Two of these stand in every coil tattoo machine, 60,000 a year, each as the iron heart of an electromagnet that pulls a steel bar towards its top about 130 times a second. Measured from its foot, the bar's landing plane is at 33.5 mm, and two coil flanges with 7.5 mm bores, 2 mm thick, must be located with their inner faces at 4.5 and 29 mm. An M4 screw comes up 4.7 mm into the foot and holds the coil down; the flux is about 25 µWb.

Flux and quantity settle this one: a soft cold-heading steel, C10C, headed, ground to length at both ends, knurled on the seats, drilled, tapped and blackened. The body is 8 mm across. At each end a 7.6 mm seat, 4.5 mm long, takes a flange with 0.1 mm of interference, and the 0.2 mm step stops it at the right place. Both ends have the same outline.

The smallest iron section is the foot's end face, where the M4 thread and the chamfer leave 26 mm²; 25 µWb makes about 1 T there, so the hole costs little pull. The thread is 6.5 mm deep for 4.7 mm of screw, and the drill goes to 8.6 mm to give the tap room. Chamfers of 0.3 mm lead the flanges on.

CAD program (FreeCAD, mm):

```python
"""Core."""

import FreeCAD as App
import Part
from FreeCAD import Vector

M4 = 4
M4_PITCH = 0.7
CHAMFER = 0.3
CORE_D = 8
CORE_L = 33.5
SEAT_D, SEAT_L, CORE_THREAD, CORE_DRILL = 7.6, 4.5, 6.5, 8.6  # the seats are knurled under the flanges; the knurl is not drawn


def tapped(depth, drilled, d=M4, pitch=M4_PITCH):
    """The room of a blind tapped hole: thread, core hole and drill point."""
    core = (d - pitch) / 2
    thread = Part.makeCylinder(d / 2, depth)
    hole = Part.makeCylinder(core, drilled - depth, Vector(0, 0, depth))
    point = Part.makeCone(core, 0, 0.6 * core, Vector(0, 0, drilled))
    return thread.multiFuse([hole, point])


core = Part.makeCylinder(SEAT_D / 2, CORE_L)
rims = [e for e in core.Edges if isinstance(e.Curve, Part.Circle)]
core = core.makeChamfer(CHAMFER, rims)
body = Part.makeCylinder(CORE_D / 2, CORE_L - 2 * SEAT_L, Vector(0, 0, SEAT_L))
core = core.fuse(body).cut(tapped(CORE_THREAD, CORE_DRILL)).removeSplitter()

result = core
Part.show(result)
```
